A small gearmotor drives two equal pinions that push a telescopic fork in and out. The gear on its shaft lies between them and turns both. Axial sizes are from the gearbox's face.
- Pinions: module 2, 45 teeth, 20°, axes 122.5 mm apart, one each side at the shaft's height. Their teeth run from 10.25 to 32.75 mm.
- Shaft: 12 mm, its shoulder at 4 mm and its end at 32 mm, with a 4 x 4 x 16 mm key and an M5 thread for an end washer 18 mm across.
- A 10 mm mounting plate with a 35 mm bore surrounds the shaft at its root.
- Torque: up to 11.2 N m both ways, at times through one pinion alone.
- Greased, indoors.
- 20 a year.

Half the pinions' spacing is 61.26 mm. With module 2 and 45 teeth opposite, 16 teeth need 61.0 mm, and the rest is running clearance. The pitch diameter is 32 mm.

The gear is turned and hobbed from C45, its keyway broached, its teeth hardened and its bore ground. Teeth 22.25 mm wide use nearly the whole width of the pinions. With one pinion carrying everything, 11.2 N m is 700 N at the teeth, about 53 MPa at the root.

An 18 mm hub runs back through the mounting plate to the shaft's shoulder, and the gear ends 0.5 mm beyond the shaft. The end washer therefore clamps the gear, not the shaft. The keyway points at a tooth, where the metal above it is thickest; over the hub only 1.2 mm remains.

The model, in FreeCAD:

```python
"""Motor gear. z = 0 is the gearbox's face, and the shaft points toward -z."""

import math
import FreeCAD as App
import Part
from FreeCAD import Vector

PLATE = 10
BACKLASH = 0.15
REACH_UNIT = dict(nose=4, shaft=12, shaft_l=32, key=(4, 16, 15))
FINE_M = 2
MOTOR_TEETH = 16
IDLER_PLAY = 0.25
REACH_HUB = 18
KEYWAY = {4: (2.5, 1.8), 5: (3, 2.3), 6: (3.5, 2.8), 8: (4, 3.3), 10: (5, 3.3)}  # DIN 6885: depth in the shaft and in the hub


def sin(degrees):
    return math.sin(math.radians(degrees))


def cos(degrees):
    return math.cos(math.radians(degrees))


def disc(d, z0, z1):
    return Part.makeCylinder(d / 2, z1 - z0, Vector(0, 0, z0))


def block(x0, x1, y0, y1, z0, z1):
    return Part.makeBox(x1 - x0, y1 - y0, z1 - z0, Vector(x0, y0, z0))


def gear_section(module, teeth):
    """Involute teeth of 20 degrees, the first along x."""
    pitch_r = module * teeth / 2
    base, root, tip = pitch_r * cos(20), pitch_r - 1.25 * module, pitch_r + module

    def involute(r):
        a = math.acos(min(base / r, 1))
        return math.degrees(math.tan(a) - a)

    def half(r):
        return math.degrees((math.pi * module / 2 - BACKLASH) / (2 * pitch_r)) + involute(pitch_r) - involute(r)

    def polar(r, a):
        return Vector(r * cos(a), r * sin(a), 0)

    start = max(base, root)
    radii = (start, start + 0.4 * (tip - start), tip)
    outline = []
    for k in range(teeth):
        a, b = 360 / teeth * k, 360 / teeth * (k + 1)
        outline += [Part.Arc(*[polar(r, a - half(r)) for r in radii]).toShape(),
                    Part.makeLine(polar(tip, a - half(tip)), polar(tip, a + half(tip))),
                    Part.Arc(*[polar(r, a + half(r)) for r in radii[::-1]]).toShape()]
        gap = [polar(start, a + half(start)), polar(root, a + half(start)), polar(root, b - half(start)), polar(start, b - half(start))]
        outline += [Part.makeLine(p, q) for p, q in zip(gap, gap[1:]) if p.distanceToPoint(q) > 0.001]
    return Part.Face(Part.Wire(outline))


MOTOR_FACE = (-REACH_UNIT["shaft_l"] - 0.5, -PLATE - IDLER_PLAY)
face = MOTOR_FACE
unit = REACH_UNIT

key, ends = unit["key"][0], (-unit["shaft_l"] - 0.5, -unit["nose"])
section = gear_section(FINE_M, MOTOR_TEETH).translated(Vector(0, 0, face[0]))
pinion = section.extrude(Vector(0, 0, face[1] - face[0]))
pinion = pinion.fuse(disc(REACH_HUB, *ends)).removeSplitter()
pinion = pinion.cut(disc(unit["shaft"], *ends))
pinion = pinion.cut(block(0, unit["shaft"] / 2 + KEYWAY[key][1], -key / 2, key / 2, *ends))

result = pinion.removeSplitter()
Part.show(result)
```
